A robot scrubs floors with two 230 mm disc brushes, and this piece carries their motors, 1,000 a year. Its datum is the point midway between the brush axes, on the underside, x rearward. The axes stand at y ±117 mm. Each motor has a 40 mm spigot and four M6 threads on a 64 mm circle, the first straight behind the axis. A brush pushes up with 90 N. The lifting bracket is welded on top at x 14, its sides at y ±46, and an actuator's clevis at x 52. A spring seat is screwed down at (−33, 0). Water fittings M10 × 1 must drip 66 mm from each brush axis, at (47, ±164). A rubber skirt with a 3 mm wall hangs round the brushes from the edge, and mustn't touch them. A key has to reach screws above (52, ±212). Everything is splashed with detergent.

Everything here bolts or welds to a flat face, so a flat laser-cut sheet does it. It is stainless 304, since detergent would creep under a coating at the many holes.

The outline follows the brushes: two discs of 122 mm radius, joined by a waist 138 mm wide. Inside a 3 mm skirt that leaves 4 mm round each brush of 115 mm radius.

At 4 mm thickness, 90 N acting 71 mm outside the bracket makes 6.4 N m. Even if the waist took this without the bracket's help, the stress would be about 18 MPa. The thickness also gives the tapped holes for skirt and water fittings four or more turns of thread.

The motors centre in 40.3 mm holes, and their screws pass through 6.6 mm ones. Eight M4 threads near the edge hold the skirt. Two 9 mm holes let a key through to the screws above.

The model, in OpenSCAD:

```openscad
// Deck plate.

$fn = 96;

SIDES = [-1, 1];
BODY_BOLTS = [for (p = [[-402, 45], [-364, 180], [-160, 212]], s = SIDES) [p.x, s * p.y]];
DRIVER_HOLE = 11;  // lets a straight driver through to a screw
PLATE = 4;
NOSE_WEB = -345;
DECK_X = -212;
BRUSH_Y = 117;
DECK_R = 122;
DECK_WAIST = [-60, 78];
MOTOR_BOLT_R = 32;
MOTOR_PILOT = 40;
NOZZLE_R = 66;
DECK_SPRING_X = -245;
WAIST_FILLET = 12;
eps = 0.01;

function ring_of(radius, count) =
    [for (k = [0 : count - 1]) radius * [cos(360 * k / count), sin(360 * k / count)]];

function nozzles() =
    [for (s = SIDES) [NOZZLE_R * cos(45), s * (BRUSH_Y + NOZZLE_R * sin(45))]];

function apron_screws() =
    [for (s = SIDES, a = [-15, 40, 125, 195])
        [(DECK_R - 11) * cos(a), s * (BRUSH_Y + (DECK_R - 11) * sin(a))]];

// Under the body's rear screws.
function deck_driver_holes() =
    [for (p = BODY_BOLTS) if (p.x > NOSE_WEB) [p.x - DECK_X, p.y]];

module deck_outline() {
    offset(r = -WAIST_FILLET) offset(delta = WAIST_FILLET) {
        for (s = SIDES)
            translate([0, s * BRUSH_Y]) circle(DECK_R, $fn = 360);
        translate([DECK_WAIST[0], -BRUSH_Y])
            square([DECK_WAIST[1] - DECK_WAIST[0], 2 * BRUSH_Y]);
    }
}

module holes(d, places) {
    for (p = places)
        translate([p.x, p.y, -eps]) cylinder(d = d, h = PLATE + 2 * eps);
}

module deck_plate() {
    difference() {
        linear_extrude(PLATE) deck_outline();
        holes(MOTOR_PILOT + 0.3, [for (s = SIDES) [0, s * BRUSH_Y]]);
        holes(6.6, [for (s = SIDES, p = ring_of(MOTOR_BOLT_R, 4)) [p.x, p.y + s * BRUSH_Y]]);
        holes(6.6, [[DECK_SPRING_X - DECK_X, 0]]);
        holes(4, apron_screws());
        holes(10, nozzles());
        holes(DRIVER_HOLE - 2, deck_driver_holes());
    }
}

deck_plate();
```
